A dispensing tip must hang 210 mm ahead of a vertical lead screw, and this part carries it. It is fixed to the screw's 4 mm end and to two 10 mm guide rods, 27 in front of and behind the screw, and a guide loop of 2 mm wire stands in it 11 behind the screw. At the front it takes a turned holder with a shank 8 across and 12 long under a flange 15.5 across, whose end should come out level with the underside. A hand may lean on it with 100 N, 192 ahead of the screw; the room is splashed with salt solution, and the need is 30 a year.

A plain bar is the simplest cantilever. It is 16 square and 254.6 long, in 6061-T6, anodised against the salt.

The weakest section is at the front rod's bore, where 3 mm is left on each side. There the hand gives 100 × 165 / (6 × 16² / 6) = 64 MPa, far below yield, and the load point sinks about 0.4 mm from the bar's own bending.

The nose is stepped down to 12 mm, so the holder's shank ends at the underside. The step runs 9 mm behind the tip's axis, to clear the flange's 7.75 mm radius. The end is rounded, with a small flat where the holder's set screw enters.

Rod and holder bores are reamed in the same set-up, so the tip hangs parallel to the rods. M3 threads from the left take set screws for rods, lead screw and wire. The tail leaves 5 mm behind the rear bore.

The part in CadQuery (millimetres):

```python
"""Arm. Origin on the underside, on the lead screw."""

import cadquery as cq

LEAD_IN = 0.5
PITCH = {2.5: 0.45, 3: 0.5, 4: 0.7, 5: 0.8, 6: 1}
ARM_NUT = (4, 7, 3.2)
ROD_D = 10
Z_ROD_SPAN = 54
Z_RODS = [(0, -Z_ROD_SPAN / 2), (0, Z_ROD_SPAN / 2)]
Z_SPIGOT = ARM_NUT[0]
ARM_W = 16
ARM_TAIL = 37
REACH = 210
NOSE_H = 12
NOSE_STEP = 9
COLLET_SHANK = 8
WIRE_D = 2
WIRE_Y = 11
WIRE_SEAT = 12


def block(x0, x1, y0, y1, z0, z1):
    return cq.Workplane("XY", origin=(x0, y0, z0)).box(x1 - x0, y1 - y0, z1 - z0, centered=False)


def blind_tap(size, depth):
    """Metric coarse thread along +x, drilled two pitches deeper, with a 118 degree point."""
    d = size - PITCH[size]
    drilled = depth + 2 * PITCH[size]
    return (
        cq.Workplane("XY")
        .polyline([
            (0, 0),
            (0, size / 2),
            (depth, size / 2),
            (depth, d / 2),
            (drilled, d / 2),
            (drilled + 0.3 * d, 0),
        ])
        .close()
        .revolve(360, (0, 0, 0), (1, 0, 0))
    )


r = ARM_W / 2
flat_y = 0.4 - REACH - r

part = (
    block(-r, r, -REACH, ARM_TAIL, 0, ARM_W)
    .union(cq.Workplane("XY", origin=(0, -REACH, 0)).circle(r).extrude(ARM_W))
    .cut(block(-r, r, flat_y - 1, flat_y, 0, ARM_W))  # a flat for the set screw
    .cut(block(-r, r, -REACH - r, NOSE_STEP - REACH, NOSE_H, ARM_W))
)

# M3 threads in the left side
for y, d in [*((y, ROD_D) for x, y in Z_RODS), (0, Z_SPIGOT)]:
    part = part.faces("<X").workplane(origin=(0, y, r)).hole(3, r - d / 2 + 1)
part = part.cut(blind_tap(3, r + 0.5).translate((-r, WIRE_Y, r)))

# M3 set screw for the collet
part = (
    part.faces("<Y")
    .workplane(origin=(0, 0, NOSE_H / 2))
    .hole(3, r - COLLET_SHANK / 2 + 0.6)
)

# H7 rod holes with a lead-in
part = (
    part.faces(">Z")
    .workplane(origin=(0, 0, 0))
    .pushPoints(Z_RODS)
    .cskHole(ROD_D, ROD_D + 2 * LEAD_IN, 90)
)

# lead screw
part = (
    part.faces(">Z")
    .workplane(origin=(0, 0, 0))
    .cskHole(Z_SPIGOT + 0.1, Z_SPIGOT + 1, 90)
)

# H7 collet hole with a lead-in
part = (
    part.faces(">Z")
    .workplane(offset=NOSE_H - ARM_W, origin=(0, -REACH, 0))
    .cskHole(COLLET_SHANK, COLLET_SHANK + 2 * LEAD_IN, 90)
)

# wire seat
part = (
    part.faces(">Z")
    .workplane(origin=(0, WIRE_Y, 0))
    .hole(WIRE_D + 0.1, WIRE_SEAT)
)

result = part
```
